Deck of a solar racing car with an open-wheeler look; 20,000 a year, used dry. Datum: centreline, front axle line, top face. Mating plates are cut from the same sheet as the deck, here 3 mm thick. Sheets run from 2.8 to 3.2 mm; they are gauged and sorted, and each gauge has its own program.

- Axle brackets, 15 mm wide, enter from behind, centred at x ±30.8, y 0 and x ±33.8, y 121. Each is slotted from its front edge to its middle.
- Side rails pass x ±7.2 at y 0 and splay 8.5° rearward; 10 mm tabs 9.5 and 75 mm along.
- Bulkhead: 8 mm tabs at x ±14, y 94.
- Spoiler struts enter from behind at x ±20 and stop at y 130.
- Motor on top at y 121: 6.2 mm boss, 6.2 mm pinion below, M2 holes on a 16 mm circle. Only those 60° either side of +x can be reached.
- Tyres, 32 mm across, start at x ±36 front and ±39 rear, axles 17 mm down.

A hand puts 50 N on the rails at y 64.5.

Apart from the motor, which has a flat face, everything fixed to this deck is a flat plate, so a flat plate with slots and holes can hold it all. I cut it by laser from 3 mm plywood, with slots 2.92 mm wide that grip by 0.08 mm.

Brackets and struts get half slots open to the rear; rails and bulkhead get closed mortises. One 6.3 mm hole centres the motor's boss and lets the pinion through. Two 2.4 mm holes take its screws.

The outline is waisted to 30 mm behind the front wheels and widens to 87 mm ahead of the rear ones. Beside the tyres it stops at 35.3 and 38.3 mm, which leaves 0.7 mm. Two windows a side in front leave arms that look like wishbones.

With 50 N at 64.5 mm on a 121 mm span, the worst section is at the rear rail mortises. There 41 mm of width sees 1,380 N mm, or 22 MPa at 3 mm and 25 MPa in the thinnest sheet, 2.8 mm, before the rails help.

The model, in CadQuery:

```python
"""Chassis. z runs up from the underside, so the top face is at z = PLY; y runs to the rear from the front axle line."""

from math import cos, radians, sin
import cadquery as cq

PLY = 3  # as gauged, 2.8 to 3.2: slot widths follow it; the lengths of the mortises and the round holes stay as they are
FIT = 0.08  # slots are this much tighter than what they grip
SLOT = PLY - FIT
TAB = 10
LEAD_IN = 0.4  # on slot mouths
WHEELBASE = 121
BRACKET_W = 15
FRONT_BRACKET_X, REAR_BRACKET_X = 32.3, 35.3  # the brackets' outer faces
CHASSIS_FRONT, CHASSIS_REAR = -8.5, 135
CHASSIS = [(0, CHASSIS_FRONT), (12, CHASSIS_FRONT), (35.3, -7, 4), (35.3, 7.5), (15, 15.5), (25, 77.5), (43.5, 92, 6),
           (43.5, 100), (38.3, 104, 3), (38.3, 128.5), (22, CHASSIS_REAR), (0, CHASSIS_REAR)]
WISHBONE_WINDOWS = [[(13, 3.5, 0.8), (25, 3.5, 0.8), (25, 8, 0.8), (14.5, 12, 1.2)],
                    [(12, -3.5, 0.8), (25, -2, 0.8), (25, 1, 0.8), (12.5, 1, 0.8)]]
RAIL_X, RAIL_ANGLE = 7.2, 8.5  # middle of the rail at the front axle
RAIL_TABS = (9.5, 75)  # along the rail
BULKHEAD_Y = 92.5
BULKHEAD_TAB, BULKHEAD_TAB_X = 8, 14
MAST_Y = BULKHEAD_Y + PLY / 2
STRUT_X = 20
STRUT_Y = 130
MOTOR_PILOT = 6.3
MOTOR_HOLE_R = 8
MOTOR_SCREW_HOLE = 2.4
MOTOR_SCREW_ANGLES = (60, -60)  # the two holes that a driver can reach from below
SIDES = (1, -1)  # left, right


def outline(corners):
    """A flat shape, PLY thick, through corners (x, y), rounded where they are (x, y, radius)."""
    shape = cq.Workplane().polyline([corner[:2] for corner in corners]).close().extrude(PLY)
    for x, y, *radius in corners:
        if radius:
            corner = cq.selectors.NearestToPointSelector((x, y, PLY / 2))
            shape = shape.edges("|Z").edges(corner).fillet(radius[0])
    return shape


def both_sides(half):
    """The corners of a half outline, followed by their mirror images across x = 0."""
    return [*half, *((-x, *rest) for x, *rest in reversed(half) if x)]


def half_slot(width, depth):
    """A slot from its floor at the origin to its led-in mouth at y = depth."""
    mouth = width / 2 + LEAD_IN
    return outline(both_sides([(width / 2, 0), (width / 2, depth - LEAD_IN), (mouth, depth), (mouth, depth + PLY)]))


def motor_hole(angle):
    """Where a tapped hole lies in the motor's face."""
    return MOTOR_HOLE_R * cos(radians(angle)), MOTOR_HOLE_R * sin(radians(angle))


chassis = outline(both_sides(CHASSIS))
bracket_slot = half_slot(SLOT, BRACKET_W / 2 + 1)
strut_slot = half_slot(SLOT, CHASSIS_REAR - STRUT_Y)

for side in SIDES:
    for window in WISHBONE_WINDOWS:
        chassis = chassis.cut(outline([(side * x, y, r) for x, y, r in window]))
    # Mortises for the rails and the bulkhead
    rail_mortises = (
        cq.Workplane()
        .pushPoints([(0, at) for at in RAIL_TABS])
        .rect(SLOT, TAB - FIT)
        .extrude(PLY)
        .rotate((0, 0, 0), (0, 0, 1), -side * RAIL_ANGLE)
        .translate((side * RAIL_X, 0, 0))
    )
    bulkhead_mortise = (
        cq.Workplane()
        .center(side * BULKHEAD_TAB_X, MAST_Y)
        .rect(BULKHEAD_TAB - FIT, SLOT)
        .extrude(PLY)
    )
    chassis = chassis.cut(rail_mortises).cut(bulkhead_mortise)
    # Half slots for the axle brackets and the struts, open to the rear
    chassis = (
        chassis
        .cut(bracket_slot.translate((side * (FRONT_BRACKET_X - PLY / 2), 0, 0)))
        .cut(bracket_slot.translate((side * (REAR_BRACKET_X - PLY / 2), WHEELBASE, 0)))
        .cut(strut_slot.translate((side * STRUT_X, STRUT_Y, 0)))
    )

# The motor's pilot hole and screw holes
motor_holes = (
    cq.Workplane("XY", origin=(0, WHEELBASE, 0))
    .circle(MOTOR_PILOT / 2)
    .pushPoints([motor_hole(angle) for angle in MOTOR_SCREW_ANGLES])
    .circle(MOTOR_SCREW_HOLE / 2)
    .extrude(PLY)
)

result = chassis.cut(motor_holes)
```
